Under the mower's deck two V-belts run from the engine to an alternator, just above the blade. Keep grass and stones out of them. 400 a year.

Datum: the crankshaft axis at the deck's underside, y toward the alternator.

- Engine pulley: 94 mm diameter, from 7 to 35 mm below the deck. A 56 mm hub carries on down from it to the blade.
- Alternator pulley: 64 mm, same level, centred at y = 200 mm; it moves up to 5.6 mm outward for belt tension.
- Fixing points: four M6 nuts in the deck, 77 mm to each side at y = −30 and y = 105 mm.
- Blade wings sweep 65 mm below the deck.

The belts are changed in the field, so the guard must come off from below. Water must not stay in it.

Belts and pulleys need a floor and walls, so this is a folded tray of 2 mm S235, powder-coated. Sheet this thin folds from one blank and needs no welds; the corners stay open and let water out.

The floor's underside is 42 mm down. That leaves 5 mm under the engine pulley and 23 mm above the blade wings. A 62 mm hole lets the hub through with 3 mm all round.

The tray is 128 mm wide, 15 mm clear of the larger pulley on each side. Its far end wall stands just over 2 mm beyond the alternator pulley at full tension, the tightest place.

End walls 33 mm high would stop 9 mm below the deck, 2 mm lower than the pulleys' tops, and let grass and small stones in beside the pulleys. So both are 38 mm high, level with the side walls. That leaves a 4 mm slit under the deck, which fine clippings can still pass.

Four tabs, 24 mm wide, fold outward from the side walls to meet the deck's nuts. Each has a 6.6 mm hole for an M6 bolt from below. With the blade off, undoing these four frees the whole guard.

The part in CadQuery (millimetres):

```python
"""Belt guard. A tray under the belts; the origin is the crankshaft's place on the deck's underside."""

import cadquery as cq

CLEAR = {3: 3.4, 4: 4.5, 5: 5.5, 6: 6.6, 8: 9, 10: 11}  # clearance holes
THIN, THIN_R = 2, 2  # covers, and their bend radius
BLADE_HUB_D = 56
GUARD_W, GUARD_H, GUARD_Y, GUARD_BOLT_X, GUARD_BOLT_Y, GUARD_TAB = 128, 42, (-58, 238), 77, (-30, 105), 24

half, bend = GUARD_W / 2, THIN + THIN_R


def folded(corner, x_dir, normal, a, b, width):
    """A sheet bent once. Its legs run a along x and b along y from the outer corner, centred on the plane."""
    return (
        cq.Workplane(cq.Plane(corner, x_dir, normal))
        .moveTo(a, 0)
        .lineTo(bend, 0)
        .tangentArcPoint((0, bend), relative=False)
        .lineTo(0, b)
        .lineTo(THIN, b)
        .lineTo(THIN, bend)
        .tangentArcPoint((bend, THIN), relative=False)
        .lineTo(a, THIN)
        .close()
        .extrude(width / 2, both=True)
    )


def guard_bolts():
    return [(s * GUARD_BOLT_X, y) for y in GUARD_BOLT_Y for s in (1, -1)]


# the tray's floor and side walls, in two halves
length, middle = GUARD_Y[1] - GUARD_Y[0], sum(GUARD_Y) / 2
guard = folded((half, middle, -GUARD_H), (0, 0, 1), (0, -1, 0), GUARD_H - bend, half, length).union(
    folded((-half, middle, -GUARD_H), (0, 0, 1), (0, 1, 0), GUARD_H - bend, half, length)
)

for x, y in guard_bolts():
    s = x / abs(x)
    tab = folded(
        (s * (half - THIN), y, 0), (s, 0, 0), (0, s, 0), GUARD_BOLT_X + 11 - half + THIN, bend + 1, GUARD_TAB
    )
    guard = guard.union(tab)

for y, s in zip(GUARD_Y, (-1, 1)):
    end = folded(
        (0, y + s * bend, -GUARD_H), (0, 0, 1), (s, 0, 0), GUARD_H - bend, bend + 1, GUARD_W - 2 * (bend + 1)
    )
    guard = guard.union(end)  # level with the side walls

guard = guard.cut(cq.Workplane("XY").pushPoints(guard_bolts()).circle(CLEAR[6] / 2).extrude(-THIN))
guard = guard.cut(cq.Workplane("XY", origin=(0, 0, -GUARD_H)).circle((BLADE_HUB_D + 6) / 2).extrude(THIN))

result = guard
```
